A servo needs a black upper housing that closes its gearbox, carries the upper ends of three shafts and bolts the servo to a frame. Datum: centre of the 40 x 20 case, Z = 0 at the mounting plane; sizes in mm, shafts on Y = 0.

- Frame screws at 48.5 x 10; at most 60 x 20.5 over all.
- Ball bearing 6 x 10 x 3 at X = -10, Z = 9.9 to 12.9, up to 280 N. The horn turns above Z = 14.
- Bushes 1.9 long from Z = 9.85: 7.04 across at X = 1, 300 N; 4.04 across at X = 10.2, 110 N. Centres within 0.02.
- Gears sweep 17.0 at X = -10 to Z = 6.8; 14.72 at X = 1, Z = 7.15 to 9.65; 15.34 at X = 10.2 to Z = 2.4, then 9.4 to Z = 6.7.
- The output's lug, 3 wide, radius 7.3, Z = 6.8 to 9.6, points to -X at mid-travel. Stop it 100 degrees either way, at 2.94 N m in a fault.
- A deck lip, 37.5 x 17.5 and 0.8 high, enters from below. Press on the deck's corners at Z = 0.
- 2 mm screws at X = ±17.6, Y = ±7.6 reach Z = 4.7.
- 50,000 a year.

At 50,000 a year a mould pays for this shape, and PA6-GF30 is stiff enough for the shafts. The mould opens along them and parts at the ears' underside, so the 1.2 walls have half a degree of draft.

Moulding alone won't put the seats within 0.02, so they are moulded small and milled. The bearing's pocket is 9.98 for a press fit, in a boss with a 1.2 wall. The larger bush bears on about 1.4 of straight seat: 300 / (7 x 1.4) = 31 MPa. A web 4 wide ties the bush bosses to the bearing's.

Two buttresses, tied to the side walls by thin ribs, meet the lug flat on. A fault at full torque presses them to about 90 MPa, so they are no working stop.

The ears are 54.5 over all and 2.9 thick, with a 1.3 rib between each pair of 4.3 holes. Corner posts have 1.7 pilots, in which the screws form their own thread, and their ends press on the deck.

The model, in build123d:

```python
"""Gear cover."""

import math
from typing import NamedTuple
from build123d import *

CASE_L, CASE_W = 40, 20
COVER_H = 13.8
COVER_CORNER = 0.9
WALL = 1.2
DRAFT = 0.5
SCREW_X, SCREW_Y = 17.6, 7.6
SCREW_PILOT = 1.7
POST_R = 1.9
LEAD_IN = 0.3  # chamfer at the mouth of each seat, and the lug's room in its track
ROOT_R = 0.4  # where a moulded wall meets its floor


class Gear(NamedTuple):
    teeth: int
    module: float
    shift: float
    addendum: float = 1.0
    thinning: float = 0.02  # off each tooth, for backlash
    pressure_angle: float = 20

    @property
    def pitch_d(self):
        return self.module * self.teeth

    @property
    def root_d(self):
        return self.module * (self.teeth - 2.5 + 2 * self.shift)

    @property
    def tip_d(self):
        return round(self.module * (self.teeth + 2 * self.addendum + 2 * self.shift), 2)


WHEEL_3 = Gear(36, 0.4, -0.6, thinning=0.01)
MIDDLE_CENTRES = 9.2
LAST_CENTRES = 11
OUTPUT_X = -10
CENTRE_X = OUTPUT_X + LAST_CENTRES
END_X = CENTRE_X + MIDDLE_CENTRES
END_FLOAT, WHEEL_GAP = 0.05, 0.4  # at each pinion's end, and between the wheels
WHEEL_1_W, WHEEL_2_W, WHEEL_3_W, OUTPUT_W = 1.2, 1.4, 2.5, 4
STUB_PROUD = 0.15
EDGE = 0.1  # small gaps and reliefs
CENTRE_SEAT = 7
END_SEAT = 4
BUSH_L = 1.9
DECK_BUSH_Z = -2.7
WHEEL_1_Z = DECK_BUSH_Z + BUSH_L + END_FLOAT + STUB_PROUD
WHEEL_2_Z = WHEEL_1_Z + WHEEL_1_W + WHEEL_GAP
OUTPUT_Z = WHEEL_2_Z + WHEEL_2_W + WHEEL_GAP
WHEEL_3_Z = OUTPUT_Z + OUTPUT_W + WHEEL_GAP - END_FLOAT
COVER_BUSH_Z = WHEEL_3_Z + WHEEL_3_W + STUB_PROUD + END_FLOAT
UPPER_BEARING, UPPER_BEARING_Z = (6, 10, 3), 9.9  # MR106, sealed: bore, outside, width
POCKET_D = UPPER_BEARING[1] - 0.02
LUG_R = 7.3
LUG_W = 3
TRAVEL, OVERTRAVEL = 180, 10
EAVES_Z, RIDGE_Z, RIDGE_FROM, RIDGE_TO, RIDGE_BLEND = 9.3, 12.4, -13.5, -0.5, 30
BLOCK_RISE, BLOCK_INSET, BLOCK_END_W = 0.3, 0.6, 16.4
BLOCK_TAPER_X, BLOCK_TOP_END, BLOCK_FOOT_END = -3, 16.5, 18.6
PAD_Z, PAD_FROM, TONGUE_R, LABEL_RIM, LABEL_DEPTH = 12.95, 3, 2.8, 0.7, 0.15
DIMPLE_X, DIMPLE_D, DIMPLE_DEPTH = 7, 3, 0.3
CONE_TOP_D, CONE_ANGLE, CONE_H, SHAFT_HOLE = 11.5, 39, 3.8, 6.3
EAR_SPAN, EAR_W, EAR_T, EAR_CORNER = 54.5, 18.4, 2.9, 2.2
EAR_HOLE, EAR_SLOT, EAR_PITCH_X, EAR_PITCH_Y = 4.3, 2.2, 48.5, 10  # standard servo mount, 48.5 x 10
ROOF_EDGE_R, KNEE_BLEND, BLOCK_EDGE_R, CONE_EDGE_R, EAR_EDGE_R = 0.35, 3, 0.2, 0.5, 0.3
RIB_T, RIB_H, RIB_FLAT, RIB_NOSE_H, RIB_L = 1.3, 5, 1.6, 3.6, 6.4
BEARING_BOSS_D, SEAT_BOSS_WALL, BOSS_WEB, SHOULDER_D, PILOT_DEPTH = 12.4, 1.2, 4, 9, 7.6
STOP_Z, STOP_RIB_T, STOP_BUTTRESS_X, STOP_BUTTRESS_L, STOP_INNER_Y, STOP_OUTER_Y = 7.2, 0.8, 2, 4.5, 3.9, 7.4
DOWN = (Align.CENTER, Align.CENTER, Align.MAX)
SCREWS = [(sx * SCREW_X, sy * SCREW_Y) for sx in (-1, 1) for sy in (-1, 1)]


def level(z):
    return Plane.XY.offset(z)


def turned(*points):
    """A half section in the XZ plane from (diameter, z) points."""
    with BuildSketch(Plane.XZ) as section:
        Polygon(*[(d / 2, z) for d, z in points], align=None)
    return section.sketch


def tapered(plan, z_from, z_to, angle=DRAFT):
    """A plan extruded from one level to another, its walls leaning in by the draft (out, if negative)."""
    with BuildPart() as part:
        with BuildSketch(level(z_from)):
            add(plan)
        extrude(amount=z_to - z_from)
        walls = part.faces().filter_by(lambda face: abs(face.normal_at().Z) < 0.01)
        draft(walls, Plane((0, 0, z_from), z_dir=(0, 0, z_to - z_from)), angle)
    return part.part


def disc(d, x=0.0, y=0.0):
    with BuildSketch() as plan:
        with Locations((x, y)):
            Circle(d / 2)
    return plan.sketch


def blind_seat(d, depth):
    """A blind hole from z = 0 up, with a lead-in at its mouth."""
    with BuildPart() as part:
        revolve(turned((0, 0), (d + 2 * LEAD_IN, 0), (d, LEAD_IN), (d, depth), (0, depth)), Axis.Z)
    return part.part


def corners(radius, reach=4):
    """The four corners of the case, each out from a round of this radius about its screw."""
    with BuildSketch() as plan:
        with GridLocations(2 * SCREW_X + reach, 2 * SCREW_Y + reach, 2, 2):
            RectangleRounded(reach + 2 * radius, reach + 2 * radius, radius)
    return plan.sketch


def top_rim(part):
    """The edges round all faces that look up."""
    edges = part.faces().filter_by(lambda face: face.normal_at().Z > 0.3).edges()
    return [edge for edge in edges if sum(edge.is_same(other) for other in edges) == 1]


def roof(lift):
    """All that lies under the gear cover's roof line, lifted by so much."""
    end = CASE_L / 2
    with BuildPart() as part:
        with BuildSketch(Plane.XZ) as side:
            Polygon((-end, -1), (end, -1), (end, EAVES_Z + lift), (RIDGE_TO, RIDGE_Z + lift), (RIDGE_FROM, RIDGE_Z + lift), (-end, EAVES_Z + lift), align=None)
            fillet(side.vertices().filter_by_position(Axis.X, RIDGE_TO - 1, RIDGE_TO + 1), RIDGE_BLEND)
            fillet(side.vertices().filter_by_position(Axis.X, RIDGE_FROM - 1, RIDGE_FROM + 1), KNEE_BLEND)
        extrude(amount=CASE_W, both=True)
    return part.part


def block_plan(inset):
    front, side, end = -CASE_L / 2 + BLOCK_INSET + inset, CASE_W / 2 - BLOCK_INSET - inset, BLOCK_END_W / 2 - inset
    with BuildSketch() as plan:
        Polygon((front, -side), (BLOCK_TAPER_X, -side), (BLOCK_FOOT_END, -end), (BLOCK_FOOT_END, end), (BLOCK_TAPER_X, side), (front, side), align=None)
    return plan.sketch


def gear_block():
    """The raised block on the roof, with its pad, its tongue and its slope at the +X end."""
    end, top = CASE_L / 2, RIDGE_Z + BLOCK_RISE
    with BuildPart() as part:
        with BuildSketch(Plane.XZ):
            Polygon((-end, EAVES_Z - 1), (BLOCK_FOOT_END, EAVES_Z - 1), (BLOCK_FOOT_END, EAVES_Z), (BLOCK_TOP_END, PAD_Z), (PAD_FROM, PAD_Z),
                    (PAD_FROM, top), (RIDGE_FROM, top), (-end, EAVES_Z + BLOCK_RISE), align=None)
        extrude(amount=CASE_W, both=True)
        add(tapered(block_plan(0), EAVES_Z - 1, COVER_H, 2 * DRAFT), mode=Mode.INTERSECT)
        fillet(part.edges().filter_by(lambda edge: edge.center().Z > EAVES_Z and abs(edge.center().Y) > 1 and abs((edge % 0).X) > 0.3), BLOCK_EDGE_R)
        with Locations((PAD_FROM, 0, PAD_Z)):
            Cylinder(TONGUE_R, 1, align=DOWN)
        with BuildSketch(level(PAD_Z)):
            add(block_plan(LABEL_RIM))
            with Locations(((PAD_FROM + BLOCK_TOP_END) / 2, 0)):
                Rectangle(BLOCK_TOP_END - PAD_FROM - 2 * LABEL_RIM, CASE_W, mode=Mode.INTERSECT)
        extrude(amount=-LABEL_DEPTH, mode=Mode.SUBTRACT)
        with Locations((DIMPLE_X, 0, PAD_Z - LABEL_DEPTH)):
            Cone(DIMPLE_D / 2 - DIMPLE_DEPTH, DIMPLE_D / 2, DIMPLE_DEPTH, align=DOWN, mode=Mode.SUBTRACT)
    return part.part


def gear_room():
    """The inside of the gear cover, less its bosses."""
    inside_top, block_w = PAD_Z - LABEL_DEPTH - WALL - EDGE, BLOCK_END_W - 2 * WALL + 1
    with BuildPart() as part:
        with BuildSketch(mode=Mode.PRIVATE) as mouth:
            Rectangle(CASE_L - 2 * WALL, CASE_W - 2 * WALL)
            add(corners(POST_R), mode=Mode.SUBTRACT)
        add(tapered(mouth.sketch, 0, COVER_H))
        add(roof(-WALL), mode=Mode.INTERSECT)
        fillet(top_rim(part), ROOT_R)
        with BuildSketch(mode=Mode.PRIVATE) as under_block:
            with Locations(((CENTRE_X + BLOCK_TOP_END - WALL) / 2, 0)):
                Rectangle(BLOCK_TOP_END - WALL - CENTRE_X, block_w)
        add(tapered(under_block.sketch, EAVES_Z - 2, inside_top, 2 * DRAFT))
        add(tapered(disc(2 * (LUG_R + LEAD_IN), OUTPUT_X), STOP_Z, UPPER_BEARING_Z))  # the stop lug's track
        add(tapered(disc(BEARING_BOSS_D, OUTPUT_X), UPPER_BEARING_Z, COVER_H, -2 * DRAFT), mode=Mode.SUBTRACT)
        # the bushes' bosses, tied to each other and to the bearing's by a web
        with BuildSketch(mode=Mode.PRIVATE) as bosses:
            add(disc(CENTRE_SEAT + 2 * SEAT_BOSS_WALL, CENTRE_X))
            add(disc(END_SEAT + 2 * SEAT_BOSS_WALL, END_X))
            with Locations((OUTPUT_X, 0)):
                Rectangle(END_X - OUTPUT_X, BOSS_WEB, align=(Align.MIN, Align.CENTER))
        add(tapered(bosses.sketch, COVER_BUSH_Z + EDGE, COVER_H, -2 * DRAFT), mode=Mode.SUBTRACT)
    return part.part


def stop_shoulder(side):
    """A buttress that meets the stop lug flat on, a little past one end of travel, tied to the side wall by two thin ribs."""
    middle, wall = OUTPUT_X + STOP_BUTTRESS_X + STOP_BUTTRESS_L / 2, (CASE_W - WALL) / 2
    with BuildSketch() as plan:
        with Locations((middle, side * STOP_OUTER_Y / 2)):
            Rectangle(STOP_BUTTRESS_L, STOP_OUTER_Y)
        with Locations((middle + STOP_RIB_T / 2, side * wall / 2)):
            with GridLocations(STOP_BUTTRESS_L / 2, 0, 2, 1):
                Rectangle(STOP_RIB_T, wall)
        # room for the lug, for the upper bearing on its way in, and for wheel 3
        with Locations((OUTPUT_X, 0)):
            Rectangle(CASE_W, LUG_W, rotation=side * (180 - TRAVEL / 2 - OVERTRAVEL), mode=Mode.SUBTRACT)
            Circle(UPPER_BEARING[1] / 2 + EDGE, mode=Mode.SUBTRACT)
        with Locations((CENTRE_X, 0)):
            Circle(WHEEL_3.tip_d / 2 + 0.5, mode=Mode.SUBTRACT)
        Rectangle(CASE_L, 2 * STOP_INNER_Y, mode=Mode.SUBTRACT)
    return tapered(plan.sketch, STOP_Z, RIDGE_Z - WALL / 2, -DRAFT)


def bearing_pocket():
    d, mouth, top = POCKET_D, UPPER_BEARING_Z, UPPER_BEARING_Z + UPPER_BEARING[2]
    with BuildPart() as part:
        revolve(turned((0, mouth - 1), (d, mouth - 1), (d + 2 * LEAD_IN, mouth), (d, mouth + LEAD_IN), (d, top), (SHOULDER_D, top), (SHOULDER_D, top + EDGE),
                       (SHAFT_HOLE, top + EDGE), (SHAFT_HOLE, COVER_H), (0, COVER_H)), Axis.Z)
    return part.part


with BuildPart() as part:
    with BuildSketch(mode=Mode.PRIVATE) as plan:
        RectangleRounded(CASE_L, CASE_W, COVER_CORNER)
    add(tapered(plan.sketch, 0, COVER_H))
    add(roof(0), mode=Mode.INTERSECT)
    fillet(top_rim(part), ROOF_EDGE_R)
    add(gear_block())
    with Locations((OUTPUT_X, 0, COVER_H)):
        Cone(CONE_TOP_D / 2 + CONE_H * math.tan(math.radians(CONE_ANGLE)), CONE_TOP_D / 2, CONE_H, align=DOWN)
    fillet(part.edges().group_by(Axis.Z)[-1], CONE_EDGE_R)
    # ears: two holes each, open to the tip, and a rib between them
    with BuildSketch(mode=Mode.PRIVATE) as ears:
        RectangleRounded(EAR_SPAN, EAR_W, EAR_CORNER)
        with GridLocations(EAR_PITCH_X, EAR_PITCH_Y, 2, 2):
            Circle(EAR_HOLE / 2, mode=Mode.SUBTRACT)
        with GridLocations(EAR_SPAN, EAR_PITCH_Y, 2, 2):
            Rectangle(EAR_SPAN - EAR_PITCH_X, EAR_SLOT, mode=Mode.SUBTRACT)
    with BuildPart(mode=Mode.PRIVATE) as plate:
        add(tapered(ears.sketch, 0, EAR_T, 2 * DRAFT))
        fillet(top_rim(plate), EAR_EDGE_R)
    add(plate.part)
    with BuildSketch(Plane.XZ):
        root = CASE_L / 2
        Polygon((root - 0.5, EAR_T - 1), (root + RIB_L, EAR_T - 1), (root + RIB_L, EAR_T), (root + RIB_L - 0.4, RIB_NOSE_H), (root + RIB_FLAT, RIB_H), (root - 0.5, RIB_H), align=None)
        mirror(about=Plane.YZ)
    extrude(amount=RIB_T / 2, both=True)
    add(gear_room(), mode=Mode.SUBTRACT)
    # bearing pocket with its lead-in, a relief over the inner ring, and the spline's hole
    with Locations((OUTPUT_X, 0)):
        add(bearing_pocket(), mode=Mode.SUBTRACT)
    for side in (-1, 1):
        add(stop_shoulder(side))
    for x, seat in ((CENTRE_X, CENTRE_SEAT), (END_X, END_SEAT)):
        with Locations((x, 0, COVER_BUSH_Z + EDGE)):
            add(blind_seat(seat, BUSH_L - EDGE), mode=Mode.SUBTRACT)
    with Locations(*SCREWS):
        add(blind_seat(SCREW_PILOT, PILOT_DEPTH), mode=Mode.SUBTRACT)

result = part.part
```
